One turn of a hand crank moves a rotary table by 10 degrees. The dial on the crank divides that turn. It goes round with the handwheel, but the user can turn it alone to set zero.

Positions run outwards from the end of the fixed sleeve, along the crank's axis.

- Index ring: fixed, 36 mm in diameter, ending at -0.1 mm, with the reading mark on its rim.
- Thrust ring: pressed on the handwheel and turning with it, 19 mm in diameter, 0 to 4 mm. Its outer face locates the dial.
- Handwheel spigot: 14.96 mm in diameter, 4 to 13.5 mm. There the handwheel's 36 mm hub begins.
- Wave washer: 16 x 22 x 0.3 mm, between dial and hub. It gives 50 N when squeezed to 1.6 mm, and spreads slightly.
- Reading: 10 minutes of arc at the table per line, with whole degrees and zero easy to find.
- Slip: firm enough to stay set, light enough for two fingers.
- Oil, coolant and swarf.
- 1,500 a year.

Ten degrees a turn and 10 minutes a line make 60 lines. Every sixth line is 5 mm long and marks a degree, the half degrees are 4 mm and the rest 2.5 mm. Zero is 7.5 mm. They are V grooves 0.2 mm deep in a 37 mm rim, so wiping does not remove them.

The dial runs on the spigot with a 15 mm bore. A 20 mm recess lets it reach over the thrust ring and brings its lines within 0.5 mm of the index ring. The step inside rests on the thrust ring's face.

At the other end a well 22.5 mm across and 1.1 mm deep holds the wave washer at 1.6 mm and leaves it room to spread. Friction on both sides gives 0.15 x 50 x (0.0085 + 0.0095) = 0.14 N m. At the 39 mm knurled grip that is about 7 N, light for two fingers.

All of this is round, so the dial is turned from free-cutting bar, then engraved, and chromed against coolant.

The model, in FreeCAD:

```python
"""Dial. Z runs outwards along the crank's axis; the fixed sleeve ends at z = 63."""

import math

import FreeCAD as App
import Part
from FreeCAD import Vector

EDGE = 0.5
KNURL, KNURL_PITCH = 0.3, 1.2  # DIN 82 knurls
RING_D = 39
SLEEVE_TO = 63
DIAL_D, DIAL_GRIP, DIAL_TO = 37, 72, 76
THRUST_RING_D = 19
DIAL_SEAT = 67
SPIGOT_D = 15
SPRING_GAP = 1.6
SPRING_WELL = 22.5
HUB_FROM = 76.5
TICK_VEE = 60
TICK_DEPTH = 0.2
ZERO_LINE = 7.5
DIAL_LINES = [ZERO_LINE, *(10 * [5, 2.5, 2.5, 4, 2.5, 2.5])[1:]]
DIAL_FROM = SLEEVE_TO + 0.4
SPRING_SEAT = HUB_FROM - SPRING_GAP
DIAL = [(THRUST_RING_D + 1, DIAL_FROM), (DIAL_D, DIAL_FROM), (DIAL_D, DIAL_GRIP), (RING_D, DIAL_GRIP, EDGE), (RING_D, DIAL_TO, EDGE),
        (SPRING_WELL, DIAL_TO), (SPRING_WELL, SPRING_SEAT), (SPIGOT_D, SPRING_SEAT), (SPIGOT_D, DIAL_SEAT), (THRUST_RING_D + 1, DIAL_SEAT)]


def corners(rows):
    """The points of a turned outline, with its chamfers."""
    points = []
    for before, (d, z, *size), after in zip(rows[-1:] + rows, rows, rows[1:] + rows[:1]):
        here = Vector(d / 2, 0, z)
        points += [here + (Vector(o[0] / 2, 0, o[1]) - here).normalize() * size[0] for o in (before, after)] if size else [here]
    return points


def turned(rows):
    points = corners(rows)
    outline = Part.Face(Part.makePolygon(points + points[:1]))
    return outline.revolve(Vector(0, 0, 0), Vector(0, 0, 1), 360)


def grooves(d, z, lengths, depth=TICK_DEPTH, vee=TICK_VEE):
    """Evenly spaced V grooves along a rim, from z."""
    half = 2 * depth * math.tan(math.radians(vee / 2))
    root = Vector(d / 2 - depth, 0, z)
    section = Part.Face(Part.makePolygon([root, Vector(d / 2 + depth, -half, z), Vector(d / 2 + depth, half, z), root]))
    return [section.extrude(Vector(0, 0, length)).rotated(Vector(0, 0, 0), Vector(0, 0, 1), 360 * k / len(lengths))
            for k, length in enumerate(lengths)]


def straight_knurl(d, z0, z1):
    return grooves(d, z0, round(math.pi * d / KNURL_PITCH) * [z1 - z0], KNURL, 90)


dial = turned(DIAL)
dial = dial.cut(straight_knurl(RING_D, DIAL_GRIP, DIAL_TO))
dial = dial.cut(grooves(DIAL_D, DIAL_FROM, DIAL_LINES))

result = dial
Part.show(result)
```
